- Two of these stop a pouch battery from rattling in its box and give way as it swells with age.
- Datum: centre of the pouch's top face, x along its length.
- Pouch: 25 x 20 mm, 6.1 g, soft foil. Its long edges are rounded, which leaves the top flat to y ±8.2 mm.
- Above it is a flat plastic floor, 1.45 mm from a new pouch.
- Leads and an opening for them take the space beyond x = -9.6 mm, within 3.3 mm of the centre line.
- The pads must stay on the battery while the box is fitted from below.
- Dry rooms, mild warmth from the battery.
- 200,000 a year.

A foil pouch must not be pressed by anything hard, and the gap shrinks as it swells. Self-adhesive foam handles both and sticks to the battery during assembly.

The pad is 2 mm thick in a 1.45 mm gap, so it starts out squeezed by 0.55 mm, or 28%. That holds a new battery firmly and leaves foam to give later.

Each strip is 18 x 3.5 mm. Placed 5.5 mm either side of the centre line, it ends 7.25 mm out, inside the pouch's flat top, and it stops short of the leads. Two strips leave the middle of the pouch free to bulge. The corners are rounded to 1 mm. A steel-rule die cuts the whole outline in one stroke.

The part in OpenSCAD (millimetres):

```openscad
// Cell pad. The origin is the centre of its sticky underside, which goes on the pouch's top face at x = 0, y = 5.5 or -5.5.

$fn = 96;

pad_size = [18, 3.5];
pad_corner = 1;
pad_t = 2;

module cell_pad() {
    linear_extrude(pad_t)
        offset(r = pad_corner)
            square([pad_size.x - 2 * pad_corner, pad_size.y - 2 * pad_corner], center = true);
}

cell_pad();
```
